The lift motor of a mobile robot needs a mount across two frame walls. The gearbox stands on top of it, with its shaft pointing down to a belt pulley.

Use the shaft's axis as datum, with x along the walls. The walls are 10 thick with their middles at y = ±45, and have M5 threads in their top edges at x = ±39. The gearbox has a 50 mm spigot, 3 high, and four M5 threads on a 70 circle at 45 degrees. The pulley's flange is 68 in diameter, and its top is 2 below the walls' top edges.

The belt pulls 529 N along x at its peak. The drive must move at least 1 mm each way along x to set the tension. A frame part stands 53 from the axis on one side, and a nut 58 on the other. One per robot, 1,000 a year.

The pulley runs only 2 mm under the mount, and its 68 mm flange reaches below the gearbox screws, so no screw head may stand out there. A flat plate with countersunk holes solves it. At 6 mm thick it takes an M5 countersunk head fully and spans the 80 mm between the walls.

The plate is S235, laser cut, then drilled and countersunk in a jig and zinc plated. It is 98 x 106 mm. The four wall screws pass through slots that allow 1.5 each way, and even then the edge is at 50.5, short of the frame part at 53.

Friction holds the tension: four M5 screws at about 5 kN each and a coefficient of 0.15 give 3 kN, against 529 N of belt pull. The bore is 50.3, a loose fit on the spigot, because the belt sets the final position anyway.

CAD program (CadQuery, mm):

```python
"""Gearbox plate. Its slots let the lift drive slide back to tension the belt.

It is drawn upside down about the shaft's axis: the gearbox stands on the face at z = 0, and the countersunk face at z = 6 lies on the walls.
"""

import math
import cadquery as cq

FRONT, REAR = -1, 1
LEFT, RIGHT = -1, 1
ENDS, SIDES = (FRONT, REAR), (LEFT, RIGHT)


def polar(radius, angle):
    return radius * math.cos(math.radians(angle)), radius * math.sin(math.radians(angle))


def bolt_circle(diameter, count, start=0, centre=(0, 0)):
    spots = [polar(diameter / 2, start + 360 * k / count) for k in range(count)]
    return [(centre[0] + x, centre[1] + y) for x, y in spots]


def corners(dx, dy, centre=(0, 0)):
    return [(centre[0] + i * dx, centre[1] + j * dy) for i in ENDS for j in SIDES]


CLEARANCE = {3: 3.4, 4: 4.5, 5: 5.5, 6: 6.6, 8: 9.0}
SINK = 2.24
SPINE_Y = 45
MOUNT_T, MOUNT_SLOT = 6, 3
MOUNT_BOLTS = corners(39, SPINE_Y)
GEARBOX_PILOT_D = 50
GEARBOX_BOLTS = bolt_circle(70, 4, 45)


plate = (
    cq.Workplane("XY")
    .rect(98, 2 * SPINE_Y + 16)
    .extrude(MOUNT_T)
    .edges("|Z")
    .fillet(6)
    .faces(">Z")
    .workplane(origin=(0, 0, MOUNT_T))
    .hole(GEARBOX_PILOT_D + 0.3)
    .pushPoints(MOUNT_BOLTS)
    .slot2D(MOUNT_SLOT + CLEARANCE[5], CLEARANCE[5])
    .cutThruAll()
    .pushPoints(GEARBOX_BOLTS)
    .cskHole(CLEARANCE[5], SINK * 5, 90)
)

result = plate
```
